This carrier brings eight disc magnets between two rows of sample tubes and slides out lengthwise by hand, at either end. Take the middle of the channel's floor as datum, z up, in mm.

The channel is 95 long. Its rails start at y ±4.9 on the floor and open to ±5.6 at z 1.2. Above, 45° lips run from y ±4.75, z 21.4 to y ±3.5, z 22.65, where a flat ceiling begins. The ceiling has a detent dimple at x 0.

The discs are 16 × 4.5, centred at x ±9 and ±27, z 10.7, with their outer poles at y ±5. Opposite discs attract. A bought ball plunger, 4.03 × 5 with a 4.6 × 1 collar, points up at x 0.

The carrier must enter one way up only and pass leaning tubes without catching. Expect pushes of 5 N, 4 to 60 °C and ethanol wipes. Yearly need: 3,000.

With poles 10 mm apart and 4.5 mm discs, a 1 mm web remains between opposite seats. The discs pull each other onto it, so the web sets their depth. Seats of 16.2 mm leave a 0.1 mm bond line for epoxy, which holds well on ABS.

A solid 10 mm bar would sink and warp if moulded, so it is milled from block, with blind seats from both sides.

The height is 22.3 mm, 0.35 mm under the ceiling. The top edges have 1.5 mm chamfers to pass the lips, the bottom edges only 0.5 mm. Turned upside down, the bar fouls the lips by 0.65 mm and can't enter. The upright end edges are rounded to 2 mm, so they slide past the tubes.

The plunger is pressed 0.03 mm tight into a 4 mm hole. Its collar sits in a 4.8 mm counterbore and takes the spring's reaction.

The model, in OpenSCAD:

```openscad
// Sleeve. Origin: the middle of the underside.

$fn = 96;

LENGTH = 95;
FLOOR_Z = 6;
WELL_PITCH = 18;
WELL_COUNT = 4;
SLEEVE_T = 10;
SLEEVE_H = 22.3;
TOP_CHAMFER = 1.5;
BOTTOM_CHAMFER = 0.5;
NOSE_R = 2;
MAGNET_Z = 16.7;
MAGNET_T = 4.5;  // N48, in pairs that pull each other onto the web between their seats; the poles alternate along the row
SEAT_D = 16.2;  // a bond line of 0.1 for epoxy
SEAT_LEAD = 0.2;
COLLAR_T = 1;
PLUNGER_HOLE_D = 4;
PLUNGER_HOLE_L = 5.1;
PILOT_D = 3.8;
PILOT_L = 5.6;
COLLAR_SEAT_D = 4.8;
SIDES = [-1, 1];
WELL_XS = [for (i = [0 : WELL_COUNT - 1]) (i - (WELL_COUNT - 1) / 2) * WELL_PITCH];
eps = 0.01;

module section() {
    half = SLEEVE_T / 2;
    polygon([
        [-half + BOTTOM_CHAMFER, 0],
        [half - BOTTOM_CHAMFER, 0],
        [half, BOTTOM_CHAMFER],
        [half, SLEEVE_H - TOP_CHAMFER],
        [half - TOP_CHAMFER, SLEEVE_H],
        [-half + TOP_CHAMFER, SLEEVE_H],
        [-half, SLEEVE_H - TOP_CHAMFER],
        [-half, BOTTOM_CHAMFER]
    ]);
}

module body() {
    intersection() {
        rotate([90, 0, 90])
            linear_extrude(LENGTH + 2, center = true)
                section();
        // rounded noses, which pass the leaning tubes
        translate([0, 0, -1])
            linear_extrude(SLEEVE_H + 2)
                offset(r = NOSE_R) offset(delta = -NOSE_R)
                    square([LENGTH, SLEEVE_T], center = true);
    }
}

// a magnet's seat, open at z = 0, with its lead-in
module seat() {
    translate([0, 0, -MAGNET_T])
        cylinder(d = SEAT_D, h = MAGNET_T + eps);
    translate([0, 0, -SEAT_LEAD])
        cylinder(r1 = SEAT_D / 2, r2 = SEAT_D / 2 + SEAT_LEAD + eps, h = SEAT_LEAD + eps);
}

// a round hole down from z = 0
module hole(d, depth) {
    translate([0, 0, -depth])
        cylinder(d = d, h = depth + eps);
}

module sleeve() {
    difference() {
        body();
        for (side = SIDES, x = WELL_XS)
            translate([x, side * SLEEVE_T / 2, MAGNET_Z - FLOOR_Z])
                rotate([-side * 90, 0, 0])
                    seat();
        translate([0, 0, SLEEVE_H]) {
            hole(COLLAR_SEAT_D, COLLAR_T);
            hole(PLUNGER_HOLE_D, PLUNGER_HOLE_L);
            hole(PILOT_D, PILOT_L);
        }
    }
}

sleeve();
```
